One hand runs a coffee grinder by pressing this piece down 3.5 mm, and it slides on the removable lid so that it leaves with it. Heights are from the lid's lower edge and y from its axis, minus to the front: the lid gives a recess 35.5 mm wide, its wall at 41.1 mm radius, with a groove 1.8 mm deep each side behind y -40.3 from 6 mm up, and a spring of 5.5 mm diameter at y -31 standing on a shelf at 39, 10.5 mm long as fitted, round a pin 6.5 mm tall. Below, a pocket 36.4 mm wide has its floor at -17.3, with a slot of 4.9 x 3.9 mm at y -43.6 to -39.7, in which a rod's head waits 2.5 mm down and must be pushed 3.2 mm; normal force is 13 N, a hard press 50 N, fingers may be damp, and we build 300,000 a year.

The hand presses from above while the work is done low in front, so the piece is a 2.4 mm shell that bends from the lid's top down its face. ABS is stiff and tough enough. The cavity leaves to the front, and grip dots, panel and tongues all lie along that pull. The two ribs and the ring on top stand up to 0.2 mm proud of a face that slopes down to the front, where upright sides facing the rear would hold the cavity by that 0.2 mm. Each such side is therefore a ramp: it starts flush with the face and falls 1° to the front, less than the face does, until the mark has its height.

The foot rests 3.5 mm above the pocket's floor and lands there, so a 50 N press goes into the body and not the switch. A finger 4.2 x 2.9 mm reaches 5.7 mm below the foot. That starts 0.3 mm above the rod's head and gives the 3.2 mm push. Its tapered tip leads into the slot.

The finger's top reaches 0.8 mm under the lid's edge, which stops the upstroke and keeps the trigger on the lid. Tongues 22 mm long guide it in the grooves. Fifteen dots, 0.5 mm proud, give grip to damp fingers.

The part in FreeCAD (millimetres):

```python
"""Trigger."""

import FreeCAD as App
import Part
from FreeCAD import Vector
from math import radians, sqrt, tan

DRAFT = 0.5
FRONT_R = 63.6
POCKET_H = 17
LID_GAP = 0.3  # over the shoulder when seated
LID_H = 46
RECESS_R = 41.1
SHELF_Z = 39
SPRING_Y = -31
TRIGGER_W, TRIGGER_T, TRIGGER_Y, FOOT_R = 35, 2.4, -47, 8
BEND_Y, BEND_Z, TRIGGER_END, END_R = -25, 32, -26.5, 7  # where it bends back over the lid, and ends
PANEL_W, PANEL_LOW, PANEL_TOP, PANEL_R, BORDER, RELIEF = 28.5, 0.5, 50.5, 6, 2.2, 0.5
DOT_D, DOT_PITCH, DOT_ROWS, DOT_Z, DOT_ROW_PITCH = 2.4, 4.5, (6, 5, 4), -2.8, 3.9
MARK_Y, MARK_PITCH, MARK_SIZE = -30.5, 6, 4.5
TRAVEL = 3.5
SLIDE_PLAY = 0.25
TONGUE, TONGUE_Y, TONGUE_Z, TONGUE_H = 1.8, -40, 10, 22
FINGER_W = 4.2
FINGER_FRONT = -43.2
FINGER_L = 5.7
CATCH = 0.8
FINGER_BACK = CATCH - RECESS_R
HANG = POCKET_H + LID_GAP - TRAVEL
SPRING_D = 5.5
SPRING_FITTED = 10.5


def polygon(points):
    return Part.Face(Part.makePolygon(points + points[:1]))


def drafted_y(width, z0, z1, y0, y1):
    """A bar of this width from z0 to z1 at y0, that narrows on its way to y1."""
    inset = lean(abs(y1 - y0), 0.6)
    (ya, a), (yb, b) = sorted([(y0, 0), (y1, inset)])
    x = width / 2
    return Part.makeWedge(a - x, ya, z0 + a, z0 + b, b - x, x - a, yb, z1 - a, z1 - b, x - b)


def drafted_prism(points, length):
    """A prism along y on a convex outline, that narrows to the rear."""
    inset = lean(length, 0.6)
    rear = []
    for i, point in enumerate(points):
        before = (point - points[i - 1]).normalize()
        after = (points (i + 1) if callable(points) else points[(i + 1) % len(points)]) - point
        after.normalize()
        corner = (after - before) * (inset / before.cross(after).Length)
        rear.append(point + corner + Vector(0, length, 0))
    sides = [polygon([points[i - 1], points[i], rear[i], rear[i - 1]]) for i in range(len(points))]
    return Part.Solid(Part.Shell([polygon(points), polygon(rear)] + sides))


def lean(height, angle):
    return height * tan(radians(angle))


def trigger_skin(depth=0):
    """All that lies behind the trigger's crowned face, from this depth on."""
    x = (TRIGGER_W + 9) / 2
    y = TRIGGER_Y + FRONT_R - sqrt((FRONT_R - depth) ** 2 - x**2)
    rear_left, left = Vector(-x, BEND_Y, BEND_Z), Vector(-x, y, BEND_Z)
    right, rear_right = Vector(x, y, BEND_Z), Vector(x, BEND_Y, BEND_Z)
    section = Part.Face(Part.Wire([
        Part.LineSegment(rear_left, left).toShape(),
        Part.Arc(left, Vector(0, TRIGGER_Y + depth, BEND_Z), right).toShape(),
        Part.LineSegment(right, rear_right).toShape(),
        Part.LineSegment(rear_right, rear_left).toShape(),
    ]))
    straight = section.extrude(Vector(0, 0, -BEND_Z - HANG - FINGER_L - 1))
    bend = section.revolve(Vector(0, BEND_Y, BEND_Z), Vector(-1, 0, 0), 90)
    return straight.fuse(bend).removeSplitter()


def face_height(x, y):
    """Height of the crowned face where it bends back over the lid."""
    radius = BEND_Y - TRIGGER_Y - FRONT_R + sqrt(FRONT_R**2 - x**2)
    return BEND_Z + sqrt(radius**2 - (y - BEND_Y) ** 2)


def above_ramp(x, y, radius, side):
    """All above a ramp that leaves the face at the rear (1) or front (-1) half of a circle, and falls 1 degree to the front."""
    level = face_height(x, y)
    start = Vector(x, y + max(side, 0) * radius + 0.2, level)
    forward = Vector(0, -1, -lean(1, 1)).normalize()
    up = forward.cross(Vector(1, 0, 0))
    across = [radius * u for u in (-1, -0.9, -0.6, 0, 0.6, 0.9, 1)]
    across = [-radius - 0.15, *across, radius + 0.15]
    ramp = [(s, face_height(x + s, y + side * sqrt(max(0, radius**2 - s**2))) - level) for s in across]
    outline = [(across[0], 3), *ramp, (across[-1], 3)]
    return polygon([start + Vector(s, 0, 0) + up * h for s, h in outline]).extrude(forward * 8)


def facing(width, z0, z1, radius):
    """A prism along y with round corners."""
    box = Part.makeBox(width, 60, z1 - z0, Vector(-width / 2, -60, z0))
    return box.makeFillet(radius, [e for e in box.Edges if e.BoundBox.YLength > 1])


def trigger_side(y):
    return TRIGGER_W / 2 + lean(y - TRIGGER_Y, 0.6), y


def trigger_plan():
    """The trigger seen from above, with its round rear corners."""
    front, back = trigger_side(TRIGGER_Y - 1), trigger_side(TRIGGER_END)
    outline = [front, back, (-back[0], back[1]), (-front[0], front[1])]
    plan = polygon([Vector(x, y, -POCKET_H) for x, y in outline]).extrude(Vector(0, 0, 80))
    corners = [e for e in plan.Edges if e.BoundBox.ZLength > 1 and e.BoundBox.YMin > TRIGGER_END - 1]
    return plan.makeFillet(END_R, corners).common(facing(TRIGGER_W + 0.5, -HANG, 70, FOOT_R))


half, seat, tip = TRIGGER_W / 2, SHELF_Z + SPRING_FITTED, -HANG - FINGER_L
trigger = trigger_skin().cut(trigger_skin(TRIGGER_T)).common(trigger_plan())

# grip dots, and the border of the panel
dots = [
    Part.makeCylinder(
        DOT_D / 2,
        60,
        Vector((i - (count - 1) / 2) * DOT_PITCH, 0, DOT_Z - row * DOT_ROW_PITCH),
        Vector(0, -1, 0),
    )
    for row, count in enumerate(DOT_ROWS)
    for i in range(count)
]
relief = (
    facing(PANEL_W, PANEL_LOW, PANEL_TOP, PANEL_R)
    .fuse(dots)
    .common(trigger_skin(-RELIEF).cut(trigger_skin(1)))
)


def rib(x):
    """A bar along y with round ends."""
    y0, y1 = MARK_Y - MARK_SIZE / 2, MARK_Y + MARK_SIZE / 2
    a, b = Vector(x + 0.5, y0 + 0.5, LID_H), Vector(x + 0.5, y1 - 0.5, LID_H)
    c, d = Vector(x - 0.5, y1 - 0.5, LID_H), Vector(x - 0.5, y0 + 0.5, LID_H)
    outline = Part.Wire([
        Part.LineSegment(a, b).toShape(),
        Part.Arc(b, Vector(x, y1, LID_H), c).toShape(),
        Part.LineSegment(c, d).toShape(),
        Part.Arc(d, Vector(x, y0, LID_H), a).toShape(),
    ])
    return Part.Face(outline).extrude(Vector(0, 0, 12))


# two ribs and a ring where the finger presses
ring_base = Vector(MARK_PITCH, MARK_Y, LID_H)
ring = Part.makeCylinder(MARK_SIZE / 2, 12, ring_base).cut(
    Part.makeCylinder(MARK_SIZE / 2 - 1, 12, ring_base)
)
marks = rib(-MARK_PITCH).fuse([rib(0), ring]).common(trigger_skin(-0.2).cut(trigger_skin(0.5)))
# their sides that face the rear are ramps, which let the cavity leave to the front; they start 0.1 inside the marks' edges
rib_end = MARK_Y + MARK_SIZE / 2 - 0.5
for x, y, radius, side in [
    (-MARK_PITCH, rib_end, 0.4, 1),
    (0, rib_end, 0.4, 1),
    (MARK_PITCH, MARK_Y, MARK_SIZE / 2 - 0.1, 1),
    (MARK_PITCH, MARK_Y, MARK_SIZE / 2 - 0.9, -1),  # front of the ring's hole
]:
    marks = marks.cut(above_ramp(x, y, radius, side))
trigger = trigger.fuse(relief).fuse(marks).removeSplitter()

panel = facing(PANEL_W - 2 * BORDER, PANEL_LOW + BORDER, PANEL_TOP - 0.7 * BORDER, PANEL_R - BORDER)
trigger = trigger.cut(panel.cut(trigger_skin(RELIEF)))

# they run in the lid's grooves
recess = Part.makeCone(
    RECESS_R + SLIDE_PLAY,
    RECESS_R + SLIDE_PLAY - lean(LID_H - TRAVEL, DRAFT),
    LID_H - TRAVEL,
    Vector(0, 0, TRAVEL),
)
tongue_plan = [
    (half - 1.8, TRIGGER_Y), trigger_side(TRIGGER_Y), trigger_side(TONGUE_Y),
    (half + TONGUE, TONGUE_Y), (half + TONGUE, -35), (half - 1.5, -35),
]
tongue = polygon([Vector(x, y, TONGUE_Z) for x, y in tongue_plan]).extrude(Vector(0, 0, TONGUE_H))
tongues = (
    tongue.fuse(tongue.mirror(Vector(0, 0, 0), Vector(1, 0, 0)))
    .cut(recess)
    .common(drafted_y(60, TONGUE_Z, TONGUE_Z + TONGUE_H, TRIGGER_Y, -30))
)

# its top catches under the lid's edge, its tip leads into the slot
finger_side = [
    (FINGER_W / 2, 1), (FINGER_W / 2, -HANG), (FINGER_W / 2 - 0.1, tip + 1.5), (FINGER_W / 2 - 1.3, tip - 1),
]
finger_outline = finger_side + [(-x, z) for x, z in reversed(finger_side)]
finger_front = drafted_prism([Vector(x, TRIGGER_Y, z) for x, z in finger_outline], 8)
finger_profile = [
    (TRIGGER_Y, 0.06), (FINGER_BACK, 0), (FINGER_BACK, tip + 1), (FINGER_BACK - 0.3, tip),
    (FINGER_FRONT + 1.1, tip), (FINGER_FRONT + 0.5, tip + 1), (FINGER_FRONT, -HANG), (TRIGGER_Y, -HANG),
]
finger = (
    polygon([Vector(-FINGER_W, y, z) for y, z in finger_profile])
    .extrude(Vector(2 * FINGER_W, 0, 0))
    .common(finger_front)
    .cut(drafted_y(1.6, 2.5 - HANG, 1, FINGER_BACK, TRIGGER_Y))  # two ribs behind the face
)

spring_seat = drafted_y(SPRING_D + 3.5, seat - 1.6, 60, -42, SPRING_Y + 3).cut(
    drafted_y(SPRING_D + 0.5, 0, seat + 0.03, SPRING_Y + 3, SPRING_Y - 3)
)
for part in (tongues, finger, spring_seat):
    trigger = trigger.fuse(part.common(trigger_skin(TRIGGER_T - 0.5)))

result = trigger.removeSplitter()
Part.show(result)
```
